The elbow link of a six-axis handling robot turns on the lower arm and carries a forearm that rolls about its own length. Datum in mm: elbow axis = y, x forward, roll axis along x at z 155. The lower arm lies on the −y side.

- Elbow motor: 130 square, 110 pilot, four M8 on 145, seat at y −6.
- Elbow reducer: 113 pilot, sixteen M5 on 123, seat at y −52; peak 612 N m.
- Roll shaft: bearings 80 × 13 at x 202 to 215, and 37 × 7 at x 85 to 92.
- Roll reducer: 60 ring, twelve M3 on 54, seat at x 52, fitted from behind; peak 43 N m.
- Roll motor: 60 square, from x 30 back to x −50. A rear cap on four M5 at x −10 closes the casing behind it.
- Lower-arm lugs at 217° and 287° from x to z, out to radius 108, stop it at −163° (up) and +88° (down) through 10 mm pads.
- Two 20 mm cable sleeves enter from −y.
- Equipment plate: four M5 at x 20 and 158, y ±20, z 233.
- Oil mist outside, grease inside. Low mass matters. 1,500 a year.

The part joins two crossing drives and must be light, so it is one A356 casting. Sand cores form the rear casing, the nose and the reducer's ring.

The casing is a box with three bevelled corners, 154 × 142 mm, with 6 mm walls, and leaves room for the cable connectors and the front 40 mm of the roll motor; the motor's other 40 mm stand in the rear cap. A thick bulkhead in front of it takes the roll reducer.

The 612 N m must pass from the casing down to the ring at the elbow axis. A deep web joins them. On the lower arm's side, a bracket carries the casing's wall down to the ring and ends in 10 mm radii, since sharp ends would start cracks. The same bracket holds the stop dog.

Both roll bearing seats open towards the nose, the larger one in front, so they can be bored in one holding and stay in line. Their centres are 120 mm apart, which steadies the overhung forearm. A window under the nose gives access to the cables.

The part in FreeCAD (millimetres):

```python
"""Elbow housing."""

import math
import FreeCAD as App
import Part
from FreeCAD import Vector

AXES = {"+x": (1, 0, 0), "-x": (-1, 0, 0), "+y": (0, 1, 0), "-y": (0, -1, 0), "+z": (0, 0, 1), "-z": (0, 0, -1)}
PITCH = {3: 0.5, 4: 0.7, 5: 0.8, 6: 1, 8: 1.25, 10: 1.5, 12: 1.75, 16: 2}  # ISO 261 coarse
LEAD_IN = 0.5  # chamfer of seats, spigots and shaft ends
TAPER, TAPER_LENGTH = 14, 2.4  # the lead-in for an O-ring


def facing(way, at, u=0, v=0):
    """A place on the face that looks along way; u and v are the other two coordinates in x, y, z order."""
    origin = {"x": (at, u, v), "y": (u, at, v), "z": (u, v, at)}[way[1]]
    x_dir = Vector(0, 1, 0) if way[1] == "x" else Vector(1, 0, 0)
    z_dir = Vector(*AXES[way])
    return App.Placement(Vector(*origin), App.Rotation(x_dir, z_dir.cross(x_dir), z_dir, "ZXY"))


def spots(way, at, points=((0, 0),)):
    return [facing(way, at, u, v) for u, v in points]


def polar(r, angle, about=(0, 0)):
    return about[0] + r * math.cos(math.radians(angle)), about[1] + r * math.sin(math.radians(angle))


def circle(pcd, count, first=0, about=(0, 0)):
    return [polar(pcd / 2, first + 360 * k / count, about) for k in range(count)]


def grid(us, vs):
    return [(u, v) for u in us for v in vs]


def beside(angle, r, aside):
    """The point that lies r along a ray, and aside to its left."""
    return polar(aside, angle + 90, polar(r, angle))


def turned(angle):
    """A turn about z."""
    return App.Placement(Vector(0, 0, 0), App.Rotation(Vector(0, 0, 1), angle))


ELBOW_OFFSET = 155
ELBOW_STOPS = (-163, 88)
STOP_PAD = (14, 28, 10)
AXIS_4 = (0, ELBOW_OFFSET)
DRAFT = 2
MOTOR_PILOT = 110
MOTOR_PCD = 145
ELBOW_SEAT = -6
SMALL = {"back": -24, "seat": -46, "od": 133, "pilot": 113, "pcd": 123, "screw": 5}  # 245 N m frame
CASE_SCREWS = 16


def case_holes(gear, axis, seat, centre):
    """What the casting that carries a motor and its reducer's case is machined to."""
    up, down = "+" + axis, "-" + axis
    return {"case seat": (spots(down, seat + gear["seat"], [centre]), gear["pilot"], gear["back"] - gear["seat"] + 2, "seat"),
            "motor pilot": (spots(down, seat + gear["back"] + 2, [centre]), MOTOR_PILOT, -gear["back"] - 2, "bore"),
            "pilot's mouth": (spots(up, seat, [centre]), MOTOR_PILOT, TAPER_LENGTH, "cone"),
            "case screws": (spots(down, seat + gear["seat"], circle(gear["pcd"], CASE_SCREWS, 180 / CASE_SCREWS, centre)), gear["screw"], 15, "tap"),
            "motor screws": (spots(up, seat, circle(MOTOR_PCD, 4, 45, centre)), 8, 16, "tap")}


HARNESS_D = 20
ZERO_PITCH = 14  # between the two screws of each pointer
ARM_INNER = -106
ARM_LUGS = (217, 287)
ARM_LUG_HALF = 9
CUP_17 = {"od": 60, "pcd": 54, "screws": 12}
PRESS = 0.017
LIGHT_PRESS = 0.01


def spline_circle(cup, centre=(0, 0)):
    return circle(cup["pcd"], cup["screws"], 180 / cup["screws"], centre)


PLATE_HALF, PLATE_BACK, CORNER_BACK, ELBOW_RING_R, ELBOW_RING_BACK = 69, -24, -52, 75, -84
CASING_HALF, CASING_HIGH, CASING_BEVEL, CASING_BACK, CASING_FRONT = 77, 70, (32, 24), -10, 92
CASING_WALL, CASING_RIDGE = 6, 1.2
NOSE_R, NOSE_END = 68, 218
BULKHEAD, ROLL_SPLINE_SEAT, CHAMBER, CHAMBER_R = 49, 52, (94, 196), NOSE_R - 7
WINDOW_X, WINDOW_HALF = (110, 182), 42  # under the nose cover
NOSE_SCREW_X = (116, 178)
NOSE_SCREW_ANGLE = 62
DECK = 233  # top of the bosses under the equipment plate
DECK_SCREWS = grid((20, 158), (-20, 20))
CAP_SCREWS = [(67, 172), (-67, 172), (30, 95), (-30, 95)]
SIDE_PLUG, SIDE_PLUG_R = (56, 174), 18
HARNESS_ENTRIES, ENTRY_D = [(36, 116), (36, 149)], HARNESS_D + 6  # where the lower arm never passes
CABLE_WAY_R, CABLE_WAY_ANGLES, CABLE_WAY_D = 51, (-30, 30), 19  # to the elbow motor and to the wrist; a coupler passes beside a lead
CABLE_WAYS = [polar(CABLE_WAY_R, angle, AXIS_4) for angle in CABLE_WAY_ANGLES]
COIL_X = (128, 177)
COIL_ROOF = 60
COIL_CLIP_FOOT = 13
POINTER_AT, POINTER_FACE = (180, 165), 72
ELBOW_MARKED, ELBOW_LUG_R, ELBOW_LUG_Y = 80, 103, (-80, -64)  # the elbow's pointer stands on the lower arm's tick at this angle
ELBOW_LUG = ARM_LUGS[0] + ELBOW_MARKED
ELBOW_ZERO = polar(89, ELBOW_LUG)
ELBOW_DOG_R, ELBOW_DOG_Y, ELBOW_DOG_ASIDE = (82, 110), (-50, ARM_INNER + 3), ARM_LUG_HALF + STOP_PAD[2]
BRACKET_BACK, BRACKET_FRONT = [(-42, 55), (-7, 79, 10), (-7, 100)], [(64, 100), (84, 88, 10)]
BOSS_FLARE = (20, 10, 12)  # over the web a cap screw's boss flares into the bulkhead: from this x, to this radius, with this fillet
ELBOW_DOG_FLANKS = [(lug + stop, side) for lug, stop, side in zip(ARM_LUGS, ELBOW_STOPS, (-1, 1))]
ROLL_BEARING = (50, 80, 13)
TAIL_BEARING, TAIL_BEARING_END = (25, 37, 7), 92  # its seat is bored from the nose, in one holding with the roll bearing's
ROLL_BEARING_AT = 202
ROLL_ADAPTER_PCD = 72
NOSE_RING_PCD = 104
ELBOW_HOLES = {"flange room": (spots("-y", ELBOW_RING_BACK), SMALL["od"] + 2, ELBOW_SEAT + SMALL["seat"] - ELBOW_RING_BACK, "seat"),
               **case_holes(SMALL, "y", ELBOW_SEAT, (0, 0))}
NOSE_SCREWS = [App.Placement(Vector(x, *AXIS_4), App.Rotation(Vector(1, 0, 0), 180 + side * NOSE_SCREW_ANGLE))
               * App.Placement(Vector(0, 0, NOSE_R), App.Rotation()) for x in NOSE_SCREW_X for side in (-1, 1)]
ELBOW_GREASE = [facing("-x", -PLATE_HALF, -15, -36), facing("-z", -PLATE_HALF, 36, -15)]
ROLL_GREASE = spots("-y", -CASING_HALF, [(69, ELBOW_OFFSET)])
CASING_HOLES = {"spline seat": (spots("-x", BULKHEAD, [AXIS_4]), CUP_17["od"], ROLL_SPLINE_SEAT - BULKHEAD, "seat"),
                "cup room": (spots("-x", ROLL_SPLINE_SEAT, [AXIS_4]), 46, 23, "seat"),
                "seal seat": (spots("-x", 75, [AXIS_4]), 40, 7, "seat"),
                "spline screws": (spots("-x", ROLL_SPLINE_SEAT, spline_circle(CUP_17, AXIS_4)), 3, 7, "tap"),
                "adapter": (spots("-x", BULKHEAD, circle(ROLL_ADAPTER_PCD, 4, 0, AXIS_4)), 4, 13, "tap"),
                "cable ways": (spots("-x", BULKHEAD, CABLE_WAYS), CABLE_WAY_D, 47, "through"),
                "cap": (spots("-x", CASING_BACK, CAP_SCREWS), 5, 11, "tap"),
                "roll bearing": (spots("+x", NOSE_END, [AXIS_4]), ROLL_BEARING[1] - PRESS, NOSE_END - ROLL_BEARING_AT, "seat"),
                "clamp way": (spots("+x", ROLL_BEARING_AT, [AXIS_4]), 72, 8, "seat"),
                "tail lead-in": (spots("+x", CHAMBER[0], [AXIS_4]), TAIL_BEARING[1] + 0.3, CHAMBER[0] - TAIL_BEARING_END, "bore"),
                "tail bearing": (spots("+x", TAIL_BEARING_END, [AXIS_4]), TAIL_BEARING[1] - LIGHT_PRESS, TAIL_BEARING[2], "bore"),
                "shaft way": (spots("+x", TAIL_BEARING_END - TAIL_BEARING[2], [AXIS_4]), 34, 10, "bore"),
                "coil clip": (spots("+z", ELBOW_OFFSET + NOSE_R, [(COIL_X[0] - COIL_CLIP_FOOT, 0)]), 4, NOSE_R - COIL_ROOF, "tap through"),
                "nose ring": (spots("+x", NOSE_END, circle(NOSE_RING_PCD, 8, 22.5, AXIS_4)), 4, 10, "tap"),
                "nose cover": (NOSE_SCREWS, 4, 8, "tap through"),
                "deck": (spots("+z", DECK, DECK_SCREWS), 5, 9, "tap"),
                "harness": (spots("-y", -CASING_HALF, HARNESS_ENTRIES), ENTRY_D, 9, "spot"),
                "roll grease": (ROLL_GREASE, 6, 9, "tap"),
                "roll grease way": (ROLL_GREASE, 5, 55, "drill"),
                "pointer": (spots("+y", POINTER_FACE, circle(ZERO_PITCH, 2, 0, POINTER_AT)), 3, 7, "tap"),
                "zero": (spots("+y", ELBOW_LUG_Y[1], circle(ZERO_PITCH, 2, ELBOW_LUG, ELBOW_ZERO)), 3, 8, "tap"),
                "grease": (ELBOW_GREASE, 6, 9, "tap"),
                "grease ways": (ELBOW_GREASE, 5, 32, "drill")}


def outline(corners):
    """A face through corners (u, v) or (u, v, radius)."""
    points, runs, edges = [Vector(c[0], c[1], 0) for c in corners], [], []
    for k, (corner, here) in enumerate(zip(corners, points)):
        back, on = (points[k - 1] - here).normalize(), (points[(k + 1) % len(points)] - here).normalize()
        radius, half = corner[2] if len(corner) > 2 else 0, back.getAngle(on) / 2
        arc = None
        start, end = here + back * (radius / math.tan(half)), here + on * (radius / math.tan(half))
        if radius:
            middle = here + (back + on).normalize() * (radius / math.sin(half) - radius)
            arc = Part.Arc(start, middle, end).toShape()
        runs.append((start, arc, end))
    for k, (start, arc, end) in enumerate(runs):
        last = runs[k - 1][2]
        if last.distanceToPoint(start) > 1e-6:
            edges.append(Part.LineSegment(last, start).toShape())
        if arc:
            edges.append(arc)
    return Part.Face(Part.Wire(edges))


def drawn_in(corners, inset):
    """The corners of the outline that lies inside by an inset."""
    points, inner = [Vector(c[0], c[1], 0) for c in corners], []
    area = sum(p.x * q.y - q.x * p.y for p, q in zip(points, points[1:] + points[:1]))
    for k, (corner, here) in enumerate(zip(corners, points)):
        back, on = (points[k - 1] - here).normalize(), (points[(k + 1) % len(points)] - here).normalize()
        side = math.copysign(1, area * on.cross(back).z)  # -1 at a hollow corner
        at = here + (back + on).normalize() * (side * inset / math.sin(back.getAngle(on) / 2))
        inner.append((at.x, at.y, *[radius - side * inset for radius in corner[2:]]))
    return inner


def oblong(u0, u1, v0, v1, radius=0):
    corners = [(u0, v0), (u1, v0), (u1, v1), (u0, v1)]
    return [(u, v, radius) for u, v in corners] if radius else corners


def centred(width, height, radius=0, at=(0, 0)):
    return oblong(at[0] - width / 2, at[0] + width / 2, at[1] - height / 2, at[1] + height / 2, radius)


def laid(corners, axis, at):
    """The outline across an axis; its u and v are the other two coordinates in x, y, z order."""
    turn = {"x": App.Rotation(Vector(1, 1, 1), 120), "y": App.Rotation(Vector(1, 0, 0), 90), "z": App.Rotation()}[axis]
    face = outline(corners)
    face.Placement = App.Placement(Vector(*AXES["+" + axis]) * at, turn)
    return face


def pad(corners, axis, start, end, draft=0, edge=0):
    """Extrudes an outline along an axis, with draft, and with a radius on the edge of its far end."""
    way = Vector(*AXES["+" + axis])
    foot = laid(corners, axis, start)
    if draft:
        head = laid(drawn_in(corners, abs(end - start) * math.tan(math.radians(draft))), axis, end)
        solid = Part.makeLoft([foot.OuterWire, head.OuterWire], True, True)
    else:
        solid = foot.extrude(way * (end - start))
    if edge:
        rim = [e for e in solid.Edges if all(abs(v.Point.dot(way) - end) < 1e-4 for v in e.Vertexes)]
        solid = solid.makeFillet(edge, rim)
    return solid


def spin(corners, place=App.Placement()):
    """Revolves corners (r, z) or (r, z, radius) about the z of a place."""
    face = outline(corners)
    face.Placement = place * App.Placement(Vector(0, 0, 0), App.Rotation(Vector(1, 0, 0), 90))
    axis = place.Rotation.multVec(Vector(0, 0, 1))
    return face.revolve(place.Base, Vector(round(axis.x, 12), round(axis.y, 12), round(axis.z, 12)), 360)


def sink(body, *patterns):
    """Cuts patterns of holes. A blind thread's core hole goes two pitches deeper."""
    for places, d, depth, kind in patterns:
        wall = [(d / 2, 0), (d / 2, -depth), (0, -depth)]
        if kind == "tap":
            core = round(d - PITCH[d] - 0.01, 1) if d != 8 else 6.8
            wall[2:] = [(core / 2, -depth), (core / 2, -depth - 2 * PITCH[d]), (0, -depth - 2 * PITCH[d])]
        if kind == "seat":
            wall[:1] = [(d / 2 + LEAD_IN, 0), (d / 2, -LEAD_IN)]
        if kind == "cone":
            wall[0] = (d / 2 + depth * math.tan(math.radians(TAPER)), 0)
        body = body.cut([spin([(0, 0), *wall], place) for place in places])
    return body


def octagon(inset=0, radius=18):
    """The casing's section; roof and floor lean from the middle for draft."""
    w, h, (a, b) = CASING_HALF - inset, CASING_HIGH - inset, (CASING_BEVEL[0] - 0.6 * inset, CASING_BEVEL[1] - 0.5 * inset)
    half = [(0, -h - CASING_RIDGE), (w - a, -h, radius), (w, b - h, radius), (w, h - b, radius), (w - a, h, radius)]
    corners = [(side * c[0], ELBOW_OFFSET + side * c[1], *c[2:]) for side in (1, -1) for c in half]
    return [*corners[:-2], (-w, ELBOW_OFFSET - h, radius)]  # the corner by the harness is full


ROLL_LINE = facing("+x", 0, *AXIS_4)


def nose_root(fillet=5, hollow=8):
    """The two corners (r, x, radius) where the nose's fillet runs into the hollow of the casing's front."""
    steep, slope = math.radians(45), math.atan2(5, 14)
    middle, reach = (steep + slope) / 2, hollow / math.cos((steep - slope) / 2)
    r, x = NOSE_R + 2 + reach * math.sin(middle), CASING_FRONT - 1 + reach * math.cos(middle)
    lean = math.asin((r - NOSE_R - fillet) / (hollow - fillet))
    r, x = r - hollow * math.sin(lean), x - hollow * math.cos(lean)  # where the two radii touch
    near, far = fillet * math.tan((math.pi / 2 - lean) / 2), hollow * math.tan((lean - slope) / 2)
    return [(r - near * math.cos(lean), x + near * math.sin(lean), fillet), (r + far * math.cos(lean), x - far * math.sin(lean), hollow)]


def elbow_skin():
    housing = pad(octagon(), "x", CASING_BACK, NOSE_END)
    # all round the nose, and down to the casing's front
    housing = housing.cut(spin([(NOSE_R - 10, NOSE_END + 3), (NOSE_R, NOSE_END - 12, 16), *nose_root(), (84, CASING_FRONT - 6, 12), (104, CASING_FRONT - 36), (110, NOSE_END + 3)], ROLL_LINE))
    housing = housing.fuse(pad([(-9, 100), (-9, 80, 10), (-44, 56), (64, 30), (68, 74, 20), (82, 100)], "y", ELBOW_SEAT - 2, -62, DRAFT, edge=6))  # web between the two axes
    housing = housing.fuse(spin([(0, ELBOW_SEAT - 1), (PLATE_HALF - 2, ELBOW_SEAT - 1), (PLATE_HALF - 2, PLATE_BACK + 2), (ELBOW_RING_R - 1, PLATE_BACK - 2), (ELBOW_RING_R - 1, -46), (ELBOW_RING_R + 1, -48, 2),
                                 (ELBOW_RING_R, -66, 3), (ELBOW_RING_R - 2, -69), (ELBOW_RING_R - 2.5, ELBOW_RING_BACK), (0, ELBOW_RING_BACK)], facing("+y", 0) * turned(-90)))
    housing = housing.fuse(pad(centred(2 * PLATE_HALF, 2 * PLATE_HALF, 16), "y", ELBOW_SEAT, PLATE_BACK))
    for centre in circle(MOTOR_PCD + 4, 4, 45):
        housing = housing.fuse(pad(centred(31, 31, 14, centre), "y", PLATE_BACK + 1, CORNER_BACK, DRAFT, edge=4))
    lug = [(*beside(ELBOW_LUG, r, aside), radius) for r, aside, radius in oblong(ELBOW_RING_R - 9, ELBOW_LUG_R, -9, 9, 4)]
    housing = housing.fuse(pad(lug, "y", *ELBOW_LUG_Y, DRAFT))
    housing = housing.fuse(pad([(-PLATE_HALF + 1, 26), (-PLATE_HALF + 1, 67, 5), (-26, 67), (-26, 26)], "y", PLATE_BACK + 1, -62, edge=3))  # both rear corners are square blocks
    housing = housing.fuse(pad([(-PLATE_HALF + 0.5, -26), (-PLATE_HALF + 0.5, 0.5 - PLATE_HALF, 8), (-40, 0.5 - PLATE_HALF), (-40, -26)], "y", PLATE_BACK + 1, CORNER_BACK - 2, edge=3))
    upper, lower = [[beside(angle, r, side * ELBOW_DOG_ASIDE) for r in ELBOW_DOG_R] for angle, side in ELBOW_DOG_FLANKS]
    nose = [(*upper[1], 3), (*lower[1], 3)]
    housing = housing.fuse(pad([upper[0], *nose, lower[0]], "y", *ELBOW_DOG_Y))  # the dog, on a bracket between ring and casing
    housing = housing.fuse(pad([*BRACKET_BACK, *BRACKET_FRONT, (lower[1][0] - 3, lower[1][1] + 1), (68, 8)], "y", ELBOW_DOG_Y[0], 1 - CASING_HALF))
    lean = math.tan(math.radians(5))
    plug = Part.makeCone(SIDE_PLUG_R, SIDE_PLUG_R - 7 * lean, 7, Vector(SIDE_PLUG[0], CASING_HALF - 1, SIDE_PLUG[1]), Vector(0, 1, 0))
    plug = plug.makeFillet(2, [e for e in plug.Edges if e.CenterOfMass.y > CASING_HALF + 5.9])
    housing = housing.fuse(plug).removeSplitter()
    foot = Vector(SIDE_PLUG[0], CASING_HALF, SIDE_PLUG[1])
    corner = [e for e in housing.Edges if e.Vertexes and all(abs(v.Point.y - CASING_HALF) < 0.01
              and abs(v.Point.distanceToPoint(foot) - SIDE_PLUG_R + lean) < 0.01 for v in e.Vertexes)]
    housing = housing.makeFillet(2, corner)
    housing = housing.fuse(pad(centred(34, 14, 4, (POINTER_AT[0] - 3, POINTER_AT[1])), "y", 60, POINTER_FACE, DRAFT))
    for x in sorted({x for x, y in DECK_SCREWS}):
        housing = housing.fuse(pad([(x - 11, -31, 10), (x + 11, -31, 10), (x + 12, 0), (x + 11, 31, 10), (x - 11, 31, 10), (x - 12, 0)], "z", 210, DECK))
    return housing.removeSplitter()


def casing_room():
    back, end = CASING_BACK - 5, BULKHEAD + 2
    room = pad(octagon(CASING_WALL, 12), "x", back, end)
    for y, z in CAP_SCREWS:
        room = room.cut(Part.makeCylinder(8, end - back, Vector(back, y, z), Vector(1, 0, 0)))
    room = room.cut(Part.makeCylinder(42, 2, Vector(BULKHEAD, *AXIS_4), Vector(1, 0, 0)))
    start, root, radius = BOSS_FLARE
    return room.cut(spin([(0, start), (root - 3, start), (root, end, radius), (root + radius, end), (root + radius, end + 1), (0, end + 1)], facing("+x", 0, *CAP_SCREWS[-1]) * turned(-90)))


def nose_room():
    room = spin([(0, CHAMBER[0]), (CHAMBER_R, CHAMBER[0], 1.5), (CHAMBER_R, CHAMBER[1], 6), (0, CHAMBER[1])], ROLL_LINE)
    room = room.cut(pad(oblong(COIL_X[0] - 20, COIL_X[0] + 12, -15, 15), "z", ELBOW_OFFSET + COIL_ROOF, ELBOW_OFFSET + NOSE_R))  # land for the coil's clip
    return room.fuse(pad(oblong(*WINDOW_X, -WINDOW_HALF, WINDOW_HALF, 10), "z", ELBOW_OFFSET, ELBOW_OFFSET - NOSE_R - 1))


housing = elbow_skin().cut(casing_room()).cut(nose_room())
housing = sink(housing, *ELBOW_HOLES.values(), *CASING_HOLES.values())

result = housing.removeSplitter()
Part.show(result)
```
